- Two per motor, 40,000 a year: one at each end of a servo rotor, to take balancing putty and cover the ends of the magnets.
- Datum: end face of the rotor stack, and axis.
- Shaft: 22.04 across, straight for 2.4 mm behind the stack. In front, a collar 26 across bears on the ring while the stack is pressed up against it.
- Core: 38.8 across. The magnets outside it reach diameter 42.5 at their edges and 44.8 at their crowns.
- Room: diameter 45, inside a stator bore of 46.
- Putty: at least 150 mm³ a ring, at places spread evenly round it, held against 3,000 rpm.
- Must not short the magnets' field. About 120 °C.

Steel here would bridge the poles at the magnets' ends, so the ring is brass, blanked from 1.9 mm C260 sheet.

Ten 3.5 mm holes on a 33 mm circle hold the putty. Once the ring is bonded to the stack they are blind pockets, and their outer walls keep the putty from creeping outwards. Each takes 18 mm³, so a ring holds 183 mm³.

At 43 mm outside, the ring covers the magnets' feet by 2 mm and stays under their crowns, clear of the stator. The 22.2 mm bore slips over the shaft. The collar then laps the ring by 1.9 mm all round and takes the pressing load through solid metal, inside the circle of holes.

The piece is flat and the same from both sides, so either ring fits either end. Tumbling takes off the burrs.

The part in CadQuery (millimetres):

```python
"""Balance ring."""

import cadquery as cq

POLES = 10
RING_OD, RING_BORE, RING_T, RING_HOLE, RING_PCD = 43, 22.2, 1.9, 3.5, 33

ring = (
    cq.Workplane("XY")
    .circle(RING_OD / 2)
    .circle(RING_BORE / 2)
    .extrude(RING_T)
    .faces(">Z")
    .workplane(origin=(0, 0, RING_T))
    .polarArray(RING_PCD / 2, 0, 360, POLES)
    .hole(RING_HOLE)
)

result = ring
```
